Background: a classroom robot is charged with its lithium pack in place, and the pack lies across its rear deck. Datum: the pack's middle, on the deck; x forward, y left; mm.
- Pack: 37 (x) x 68 (y) x 19 high, with round long flanks, 92 g.
- Two 3.6 wide ties at y ±20 go round pack, holder and deck, through deck slots at x 19.1.
- Deck holes 2.2 in diameter at (0, ±11.5), shared with a caster below. Its M2 screws come from above, with 90 degree heads 4.5 wide.
- Standoffs limit the length: their faces are at y ±36.6.
- Ribbon cables pass over the pack, 25.7 above the deck. With its ties cut, the pack must come out backwards under them.
- Shock 60 g. No metal may touch the pack, and the material must not feed a fire.
- 3,000 needed yearly.

Fire safety beside lithium cells asks for a V0 grade, and ABS V0 moulds well in thin walls. The rating depends on thickness, so the grade must hold it at 0.6 mm: the end walls thin to 0.94 mm at the top, and to 0.64 mm behind their flutes. If no grade is listed so thin, leave out the flutes, and a rating at 0.8 mm will do. The tray is 40.2 x 72 mm, with walls 1.4 mm thick at the foot.

The end walls stand 22.5 mm high and keep the pack from sliding sideways. The long sides are only 5 mm high. The pack rests 3.2 mm above the deck, so a lift of 2 mm clears them and it slides out with about 1.5 mm left under the ribbons.

Four ribs, one on either side of each tie, are cut to the pack's round shape. The ties pull it down onto them. In the shock the pack presses with 0.092 x 9.81 x 60 = 54 N. The ribs pass that to the deck, and the ties hold the pack on the rebound. Notches 5 mm wide keep them in place.

The caster's screws are sunk in pads 1.8 mm high, so their heads stay 1.4 mm below the pack. Everything draws upwards from a flat mould half.

The model, in CadQuery:

```python
"""Battery holder. Stands on the deck at z = 0; the cells lie along y."""

from math import radians, tan
import cadquery as cq

DRAFT = 1  # degrees, on moulded walls
SEAT_DRAFT = 0.6  # on moulded seats and tall walls
ROOT_R = 0.4  # in the inside corners of mouldings
M2_HOLE = 2.2
PACK_W, PACK_H, PACK_L = 37, 19, 68
HOLDER_W = 40.2
HOLDER_L = 72
HOLDER_H = 22.5
HOLDER_WALL = 1.4
HOLDER_SIDE_H = 5
FLUTE_PITCH, FLUTE_W, FLUTE_DEPTH, FLUTE_Z = 26, 2, 0.3, 17  # in the end walls, from FLUTE_Z up
CRADLE_H, CRADLE_T, CRADLE_PITCH = 3.2, 0.9, 9  # a rib on either side of each tie carries the pack, CRADLE_H above the deck
PAD_D, PAD_H, M2_SINK_D = 7, 1.8, 4.5  # the caster's screws are sunk in pads, well below the pack
TIE_Y = 20
TIE_SLOT_L = 5
PACK_AXIS = CRADLE_H + PACK_H / 2  # above the lower deck
CASTER_PITCH = 23


def rounded_rect(width, length, radius):
    return cq.Sketch().rect(width, length).vertices().fillet(radius)


pack = (
    cq.Workplane("XZ", origin=(0, 0, PACK_AXIS))
    .slot2D(PACK_W, PACK_H)
    .extrude(PACK_L / 2, both=True)
)
cradles = (
    cq.Workplane("XY", origin=(0, 0, HOLDER_WALL))
    .pushPoints([(0, tie + side * CRADLE_PITCH / 2) for tie in (-TIE_Y, TIE_Y) for side in (-1, 1)])
    .rect(HOLDER_W - HOLDER_WALL, CRADLE_T)
    .extrude(HOLDER_SIDE_H - HOLDER_WALL, taper=SEAT_DRAFT)
    .cut(pack)
)

cavity = (
    cq.Workplane("XY", origin=(0, 0, HOLDER_WALL))
    .placeSketch(rounded_rect(HOLDER_W - 2 * HOLDER_WALL, HOLDER_L - 2 * HOLDER_WALL, 0.5))
    .extrude(HOLDER_H, taper=-SEAT_DRAFT)
    .faces("<Z")
    .edges()
    .fillet(ROOT_R)
)

# low sides: the pack passes out backward, under the ribbons
scoop_h = HOLDER_H - HOLDER_SIDE_H
scoop_top_y = (HOLDER_L - 2 * HOLDER_WALL - 0.6) / 2
scoop_y = scoop_top_y - scoop_h * tan(radians(DRAFT))
scoop = (
    cq.Workplane("YZ", origin=(0, 0, HOLDER_SIDE_H))
    .polyline([(-scoop_y, 0), (scoop_y, 0), (scoop_top_y, scoop_h), (-scoop_top_y, scoop_h)])
    .close()
    .extrude(HOLDER_W, both=True)
    .edges("|X")
    .edges("<Z")
    .fillet(ROOT_R)
)

holder = (
    cq.Workplane("XY")
    .placeSketch(rounded_rect(HOLDER_W, HOLDER_L, HOLDER_WALL))
    .extrude(HOLDER_H, taper=SEAT_DRAFT)
    .cut(cavity)
    .cut(scoop)
    .union(cradles)
)

# roots of the cradle ribs
root_y = TIE_Y + CRADLE_PITCH
holder = (
    holder.edges("|X")
    .edges(cq.selectors.BoxSelector((-1, -root_y, HOLDER_WALL - 0.1), (1, root_y, HOLDER_WALL + 0.1)))
    .fillet(CRADLE_T / 3)
)

# notches for the ties
notches = (
    cq.Workplane("XY")
    .rarray(PACK_W + TIE_SLOT_L, 2 * TIE_Y, 2, 2)
    .placeSketch(rounded_rect(TIE_SLOT_L, TIE_SLOT_L, ROOT_R))
    .extrude(HOLDER_SIDE_H, taper=-DRAFT)
)
holder = holder.cut(notches)

flute_h = HOLDER_H - FLUTE_Z
flare = 2 * flute_h * tan(radians(SEAT_DRAFT))
flute = (
    cq.Workplane("XY", origin=(0, 0, FLUTE_Z))
    .rect(FLUTE_W, 2 * FLUTE_DEPTH)
    .workplane(offset=flute_h)
    .rect(FLUTE_W + flare, 2 * FLUTE_DEPTH + flare)
    .loft(ruled=True)
    .val()
)
flutes = (
    cq.Workplane("XY")
    .rarray(FLUTE_PITCH, HOLDER_L - 2 * FLUTE_Z * tan(radians(SEAT_DRAFT)), 2, 2)
    .eachpoint(lambda loc: flute.moved(loc))
)
holder = holder.cut(flutes)

pads = cq.Workplane("XY").rarray(1, CASTER_PITCH, 1, 2).circle(PAD_D / 2).extrude(PAD_H)
holder = (
    holder.union(pads)
    .copyWorkplane(cq.Workplane("XY", origin=(0, 0, PAD_H)))
    .rarray(1, CASTER_PITCH, 1, 2)
    .cskHole(M2_HOLE, M2_SINK_D, 90)
)

result = holder
```
